Ahead of a racing drone's deck, a recording camera of 100 g needs a shelf to which 16 mm straps can hold it, either lengthwise or across. In x across and y aft from midway between the middle motors, the shelf lies on the flat deck, whose nose ends at y = −130.5, and shares M3 screws at (±13, −126) and (0, −110.5); propellers 127 mm across turn close to its height about (±102, −126.5), so it must stay within x = ±35. The camera's centre lies near y = −145 and a hard landing reaches 28 g, which makes 27.5 N; 3,000 shelves a year, for outdoor use, as light as possible.

The shelf overhangs the deck's nose by 30.5 mm, so I check bending at its weakest line, the rear strap slots at y = −132. There 62 mm of width less two 18 mm slots leaves 26 mm. In 1 mm sheet the landing gives 27.5 × 13 / (26 × 1²/6) = 83 MPa. 7075-T6 yields near 500 MPa, so 1 mm is ample.

A width of 62 mm leaves 7.5 mm to each propeller's tip circle. Behind the shelf the outline tapers to the centre screw, where it only has to hold down the tail.

Strap slots 2.6 mm wide run along the front and rear of the shelf and down both sides, so the camera can be strapped either way. Two arrow-shaped windows take out metal on the centre line. All of this is flat profile, so the plate is laser-cut, tumbled to break its edges where straps bear, and anodised.

The model, in CadQuery:

```python
"""Front plate."""

import cadquery as cq

PLATE_T = 1
CUT_R = 1  # least corner of a window
SCREW_HOLE = 3.2
FRONT_POST = (13, -126)
FRONT_CENTRE_SCREW = (0, -110.5)
ARROW = [(0, -7.2, CUT_R), (7.5, 6.6, CUT_R), (0, 2.3, CUT_R)]
TIE_W = 2.6
FRONT_OUTLINE = [(0, -161, 0), (31, -161, 2), (31, -129, 2), (26, -128.5, 3), (0, -102.3, 6)]
FRONT_TIES = [(14, -156.5, 18, TIE_W, 0), (14, -132, 18, TIE_W, 0), (27.5, -144.8, 17.5, TIE_W, 90)]
FRONT_HOLES = [(13, -147, 9), (20.7, -138.3, SCREW_HOLE), (20.7, -151.3, SCREW_HOLE)]
FRONT_ARROWS_Y = (-144, -122)


def both(*points):
    """Each point and its mirror image; a point on the centre line counts once."""
    return [(side * x, y) for x, y in points for side in ((1, -1) if x else (1,))]


def rounded_polygon(corners):
    points = [(x, y) for x, y, _ in corners]
    shape = cq.Sketch().polygon(points + points[:1])
    for x, y, radius in corners:
        if radius:
            shape = shape.vertices(cq.selectors.NearestToPointSelector((x, y, 0))).fillet(radius).reset()
    return shape


def symmetric(half):
    """A whole outline from its +x half, which starts and ends on the centre line."""
    corners = half + [(-x, y, radius) for x, y, radius in reversed(half[1:-1])]
    return rounded_polygon([(x, y, radius) for x, y, radius in corners if x or radius])


part = cq.Workplane("XY").placeSketch(symmetric(FRONT_OUTLINE)).extrude(PLATE_T)

for x, y, length, width, angle in FRONT_TIES:
    part = part.cut(
        cq.Workplane("XY").pushPoints(both((x, y))).slot2D(length, width, angle).extrude(PLATE_T)
    )

for x, y, diameter in FRONT_HOLES:
    part = part.cut(
        cq.Workplane("XY").pushPoints(both((x, y))).circle(diameter / 2).extrude(PLATE_T)
    )

for y in FRONT_ARROWS_Y:
    part = part.cut(
        cq.Workplane("XY", origin=(0, y, 0)).placeSketch(symmetric(ARROW)).extrude(PLATE_T)
    )

screws = both(FRONT_POST, FRONT_CENTRE_SCREW)
result = part.cut(
    cq.Workplane("XY").pushPoints(screws).circle(SCREW_HOLE / 2).extrude(PLATE_T)
)
```
